This is the moving part of the water drain in an air filter's bowl: it holds a rubber ring (Ø4.8 inside, Ø7.4 outside) up against a flat seat round a Ø5.6 throat, squeezes it by 0.25 mm, and moves 1.5 mm down to open. Measured downward from the seat, the piston's rod, Ø3.6 in the throat and Ø4.8 below the seat, ends in a shoulder at 1.4 mm and an M4 tail to 6.4 mm, whose bleed bore must vent into the outlet; the bore round the valve is Ø9.3, then the outlet screw's is Ø7 from 6 to 14.5 mm and Ø4.8 to 22 mm, and a 1.5 mm cross pin at 23.55 mm lets that screw pull the valve open by hand. At 16 bar it is held shut with 62 N, the throat passes 14.5 mm² of dirty water, and 20,000 are needed a year.

Every surface here is round about one axis, apart from two cross holes, so the stem is turned from brass bar, which also stands the water.

The head is a cup 1.4 mm deep with a 0.5 mm wall. It supports the rubber from outside, and its rim meets the seat once the ring is squeezed, so pressure can't crush the ring further. The rim's 12.4 mm² carry 62 N at 5 MPa.

Below the head the stem is Ø5.6, enough for the M4 thread, then Ø3 where the outlet narrows. The gaps round it are 12.5, 13.9 and 11 mm², at least three quarters of the throat's 14.5 mm². But the water passes all four in turn, and each costs pressure: 1 / √(1/14.5² + 1/12.5² + 1/13.9² + 1/11²) = 6.4 mm², so the drain runs at under half the rate of the throat alone. With a discharge coefficient of 0.6 that still lets out some 50 cm³ of water a second at 1 bar, enough for a filter's bowl.

A Ø1.5 cross hole at 8.8 mm opens the threaded bore to the outlet and vents the bleed. The second takes the pull pin. It leaves 2.8 mm² of the Ø3 tail, the weakest section: 62 / 2.8 = 22 MPa when the valve is drawn open under pressure.

The model, in CadQuery:

```python
"""Drain stem. Its cup walls the seal in, and the cup's rim limits the squeeze. One cross hole vents the bleed, one takes the pull pin."""

import cadquery as cq

ROD_END = -6.4
CUP_DEEP = 1.4
OUTLET_END = -22
OUTLET_SLACK = 0.75
PULL_PIN_Z = OUTLET_END - OUTLET_SLACK - 0.8

STEM_END = PULL_PIN_Z - 2
DRAIN_STEM = [(0, STEM_END), (1.5, STEM_END), (1.5, -12.5), (2.8, -11.2), (2.8, -CUP_DEEP - 1.8), (4.2, -CUP_DEEP - 0.8), (4.2, 0), (3.7, 0), (3.7, -CUP_DEEP),
              (2, -CUP_DEEP), (2, ROD_END - 1.2), (1.65, ROD_END - 1.2), (1.65, ROD_END - 3.4), (0, ROD_END - 4.4)]
STEM_HOLES = (ROD_END - 2.4, PULL_PIN_Z)

stem = cq.Workplane("XZ").polyline(DRAIN_STEM).close().revolve(360, (0, 0), (0, 1))
holes = cq.Workplane("YZ").pushPoints([(0, z) for z in STEM_HOLES]).circle(0.75).extrude(5, both=True)

result = stem.cut(holes)
```
